A driven limb pulls and pushes on a spindle carrier through a two-axis joint. This bracket holds the joint's first pin. The datum is the carrier's flat: 83 mm wide, and 104 mm long in the direction of the tool axis.

The pin's centre stands 74 mm off the flat. The pin is 16 mm in diameter and 90 mm long, lies across the flat's width, and turns in two needle bearings HK1612 (22 mm outside, 12 mm wide). Between them sits a block that is 66 mm wide with its thrust washers. The limb's fork turns with the block, and its corners sweep a radius of 54.6 mm about the pin's centre.

Thrust is 5 kN steady and 12 kN at peak. It acts square to the pin, but when the limb swings sideways about 70% of it can act along the pin. The bracket must return to the same place after removal. It works among chips and dust. Sixteen are needed each year.

Two cheeks and a base in one piece avoid a joint in the load path. At sixteen a year it is milled from a 42CrMo4 block, and both eyes are bored in one pass so that they line up.

The slot is 66 mm wide, which fits the block and its washers. Its floor is 18 mm above the flat: the fork's corners come down to 74 − 54.6 = 19.4 mm and clear it by 1.4 mm.

Each cheek is 14 mm thick, which covers the 12 mm bearing, and 36 mm wide. The bearings are open at the outer ends of the eyes, where chips and dust would get in. Each bearing therefore sits 1 mm inside the cheek's outer face, and a steel disc 21.9 mm across and 1 mm thick is glued into the eye outside it, flush with the cheek. The discs go in last, and the pin ends 1 mm short of them. The worst load is 8.4 kN along the pin, which one cheek takes alone: 8,400 × 56/(36 × 14²/6) = 400 MPa at the slot's floor. The rest of the thrust, 12 × √(1 − 0.7²) = 8.6 kN, is shared by both cheeks and can bend them along the tool axis, which adds up to 4,300 × 56/(14 × 36²/6) = 80 MPa. Tempered 42CrMo4 yields at about 650 MPa, so such peaks of 480 MPa must stay rare. Sharp corners between the slot's floor and the cheeks would at least double the stress there, to over 900 MPa, and a crack could start. Both corners therefore have a 5 mm radius, which raises the stress only about 1.3 times: 480 × 1.3 = 624 MPa, just under yield. The fork's end, 44 mm wide, passes between the two radii, and the block, which reaches 42 mm from the pin's centre, stays above them. The cheeks' sides meet the base only 4 mm lower, so they have a 3 mm radius there.

The base is 100 × 94 × 14 mm. Four M8 screws hold it, placed above and below the cheeks where a key can reach them. Two reamed 8 mm dowel holes, one midway between the upper two screws and one midway between the lower two, bring it back to the same place. One dowel would hold only one point: the angle could shift by about 0.4° in the screw holes, which moves the pin's centre by 38 × tan 0.4° = 0.27 mm. With two, it can shift only by the dowels' play, a few hundredths of a millimetre at most. The holes are reamed in one clamping, 76 ± 0.01 mm apart. The carrier has only the upper dowel so far: its designer is asked for a second reamed hole, 9 mm deep, with a dowel 8 × 20, at the same distance below the first in each flat that takes this bracket. The surface is blackened.

The model, in build123d:

```python
"""Clevis mount."""

from collections import namedtuple
from math import radians, sin, tan
from build123d import *

DOWN = (0, 0, -1)
LEFT = (-1, 0, 0)
PITCH = {3: 0.5, 4: 0.7, 5: 0.8, 6: 1, 8: 1.25, 10: 1.5, 12: 1.75, 14: 2, 16: 2, 20: 2.5}
CLEAR = {3: 3.4, 4: 4.5, 5: 5.5, 6: 6.6, 8: 9, 10: 11, 12: 13.5, 14: 15.5, 16: 17.5, 20: 22}  # ISO 273 medium
SEATED = 0.02
POINT = 0.3  # a 118 degree drill's point, in diameters
Bore = namedtuple("Bore", "at way d depth kind blind pitch")


def holes(spots, way, d, depth, kind="drilled", blind=False, pitch=None):
    """Holes that start at spots: drilled, reamed or tapped; or, with a flat floor, sunk or bored."""
    return [Bore(tuple(at), tuple(way), d, depth, kind, blind, pitch or PITCH.get(d)) for at in spots]


def grid(xs, ys, zs):
    return [(x, y, z) for x in xs for y in ys for z in zs]


def pair(half, about=0):
    return (about - half, about + half)


JOINT_R = 165
JAW_HALF = 33
CROSS_PIN_D = 16
CROSS_NEEDLE = (CROSS_PIN_D, 22, 12)
CARRIER_FLAT = 91
MOUNT_HALF, MOUNT_LONG, MOUNT_BASE, LUG_R, MOUNT_REACH = 47, 100, 14, 18, JOINT_R - CARRIER_FLAT
SLOT_ROUND, SIDE_ROUND = 5, 3  # radii at the cheeks' roots, where they bend most: in the slot, and at their sides
MOUNT = [(MOUNT_LONG / 2, 0), (MOUNT_LONG / 2, MOUNT_BASE), (LUG_R, MOUNT_BASE, SIDE_ROUND), (LUG_R, MOUNT_REACH + LUG_R, LUG_R), (-LUG_R, MOUNT_REACH + LUG_R, LUG_R), (-LUG_R, MOUNT_BASE, SIDE_ROUND), (-MOUNT_LONG / 2, MOUNT_BASE), (-MOUNT_LONG / 2, 0)]
CLEVIS_FLOOR = MOUNT_BASE + 4
SLOT = [(-JAW_HALF, CLEVIS_FLOOR, SLOT_ROUND), (JAW_HALF, CLEVIS_FLOOR, SLOT_ROUND), (JAW_HALF, MOUNT_REACH + 2 * LUG_R), (-JAW_HALF, MOUNT_REACH + 2 * LUG_R)]
MOUNT_SCREWS, MOUNT_DOWELS = grid(pair(27), pair(38), [MOUNT_BASE]), grid([0], pair(38), [MOUNT_BASE])
MOUNT_HOLES = holes(MOUNT_SCREWS, DOWN, CLEAR[8], MOUNT_BASE) + holes(MOUNT_DOWELS, DOWN, 8, MOUNT_BASE, "reamed")


def outline(points, plane=Plane.XY):
    """Sketch of a closed outline; a third number rounds that corner."""
    corners = []
    for before, p, after in zip(points[-1:] + points[:-1], points, points[1:] + points[:1]):
        here, r = Vector(p[:2]), p[2] if len(p) > 2 else 0
        a, b = ((Vector(q[:2]) - here).normalized() for q in (before, after))
        half = radians(a.get_angle(b)) / 2
        corners.append([here + a * (r / tan(half)), here + (a + b).normalized() * (r / sin(half) - r), here + b * (r / tan(half))] if r else [here])
    with BuildSketch(plane) as sketch:
        with BuildLine():
            for corner, following in zip(corners, corners[1:] + corners[:1]):
                if len(corner) == 3:
                    ThreePointArc(*corner)
                if (following[0] - corner[-1]).length > 1e-5:
                    Line(corner[-1], following[0])
        make_face()
    return sketch.sketch


def rod(at, way, d, long, mode=Mode.ADD):
    add(Solid.make_cylinder(d / 2, long, Plane(at, z_dir=way)), mode=mode)


def pilot_of(bore):
    """Diameter and full depth of the drill that goes before a tap or reamer."""
    if bore.kind == "tapped":
        return round(bore.d - bore.pitch + 0.01, 1), bore.depth + (2 * bore.pitch if bore.blind else 0)
    if bore.kind == "reamed":
        return round(bore.d) - (0.2 if bore.d < 13.2 else 0.5), bore.depth + (1 if bore.blind else 0)
    return bore.d, bore.depth


def drill(bores):
    cuts = []
    for bore in bores:
        d, deep = pilot_of(bore)
        pointed = bore.blind and bore.kind != "reamed"
        floor = [(bore.d / 2, bore.depth), (d / 2, bore.depth), (d / 2, deep), (0, deep + POINT * d)] if pointed else [(bore.d / 2, deep), (0, deep)]
        face = Face(Wire.make_polygon([(r, 0, z) for r, z in dict.fromkeys([(0, 0), (bore.d / 2, 0), *floor])]))
        cuts.append(Plane(bore.at, z_dir=bore.way) * Solid.revolve(face, 360, Axis.Z))
    add(cuts, mode=Mode.SUBTRACT)


with BuildPart() as mount:
    extrude(outline(MOUNT, Plane.YZ), MOUNT_HALF, both=True)
    extrude(outline(SLOT, Plane.XZ), MOUNT_LONG / 2, both=True, mode=Mode.SUBTRACT)
    rod((MOUNT_HALF, 0, MOUNT_REACH), LEFT, CROSS_NEEDLE[1] - SEATED, 2 * MOUNT_HALF, Mode.SUBTRACT)  # a glued steel disc, 21.9 x 1, closes each eye outside its bearing
    drill(MOUNT_HOLES)

result = mount.part
```
